Dirt must be kept out of a hydraulic motor's two ports from the factory to the day its hoses are fitted. Each port has a flat face at least 33 mm across and a mouth of 23.9 mm that narrows by 15 degrees per side to a 7/8-14 thread, 20.5 mm across its crests, with 16.7 mm of full thread. The closure should go in and come out by hand, stay put through shipping, leave no chips in the thread and be easy to spot. It holds no pressure, though a little oil remains inside. At two per motor, 40,000 are used a year.

A soft push-in plug is quicker than a threaded one, and at this quantity it is injection moulded, in yellow LDPE.

The body is 20.4 mm across, just under the thread's crests, and reaches 14 mm in. Eight small ribs stand out to about 21.3 mm at the collar and taper toward the floor. Full crests begin below the mouth's cone, 5 mm in, where they bite 0.3 mm into each rib; the bite fades to nothing about 11.7 mm in. Ribs give way more easily than a full ring of that size would, so a hand can push the cap in. A conical collar, 23.8 mm at the face, fits the port's mouth and centres the cap.

A 30 mm rim, 2.5 mm thick, covers the mouth and gives fingers an edge to pull; it stays within the port's face. The cap is hollow from outside, with a wall of about 1 mm and a closed floor of 1.2 mm, which saves plastic and cools quickly. The body, ribs and bore taper so that it leaves a plain two-part mould.

The model, in OpenSCAD:

```openscad
// Port cap. Its collar centres it in the port's mouth, and the crests of the thread bite into its ribs.

$fn = 96;

DRAFT = 1.5;
BLEND = 1;
PORT_DRILL = 20.5;
PORT_MOUTH = 23.9;
PORT_CONE = 15;
CAP_D = 30;
CAP_T = 2.5;
CAP_BORE = 18.6;
CAP_LEN = 14;
CAP_FLOOR = 1.2;
CAP_PLAY = 0.1;
CAP_RIB = 2;
CAP_RIBS = 8;
CAP_GRIP = 0.8;

eps = 0.01;

lean = 2 * tan(DRAFT);
collar = PORT_MOUTH - CAP_PLAY;
body = PORT_DRILL - CAP_PLAY;

// A solid of revolution about Z from (diameter, z) corners.
module turned(profile) {
    rotate_extrude()
        polygon([for (p = profile) [p[0] / 2, p[1]]]);
}

// The rounded top edge of a drafted wall, from the wall up to the top face.
// d is the diameter of the sharp edge; side is 1 for an outer wall, -1 for a bore.
function blend(d, side, steps = 24) = [
    for (i = [0 : steps])
        let (a = DRAFT + (90 - DRAFT) * i / steps)
        [
            d + 2 * side * BLEND * (tan(DRAFT) - 1 / cos(DRAFT) + cos(a)),
            CAP_T - BLEND + BLEND * sin(a)
        ]
];

// A tapered rib that runs down from z = 0, with its root sunk into the collar.
module rib() {
    depth = CAP_LEN - CAP_T;
    turned([
        [0, eps],
        [CAP_RIB, eps],
        [CAP_RIB, 0],
        [CAP_RIB - 2 * depth * tan(2.5), -depth],
        [0, -depth]
    ]);
}

module ribs() {
    for (i = [0 : CAP_RIBS - 1])
        rotate([0, 0, i * 360 / CAP_RIBS])
            translate([(PORT_DRILL + CAP_GRIP - CAP_RIB) / 2, 0, -CAP_T])
                rib();
}

// The core pin, flared at the mouth to round the rim.
module bore() {
    floor_z = CAP_FLOOR - CAP_LEN;
    rim = blend(CAP_BORE, -1);
    turned(concat(
        [
            [0, floor_z],
            [CAP_BORE - lean * (CAP_T - floor_z), floor_z]
        ],
        rim,
        [
            [rim[len(rim) - 1][0], CAP_T + eps],
            [0, CAP_T + eps]
        ]
    ));
}

module cap() {
    difference() {
        union() {
            turned(concat(
                [
                    [0, -CAP_LEN],
                    [body - lean * (CAP_LEN - CAP_T), -CAP_LEN],
                    [body, -CAP_T],
                    [collar - 2 * CAP_T * tan(PORT_CONE), -CAP_T],
                    [collar, 0],
                    [CAP_D, 0]
                ],
                blend(CAP_D - lean * CAP_T, 1),
                [[0, CAP_T]]
            ));
            ribs();
        }
        bore();
    }
}

cap();
```
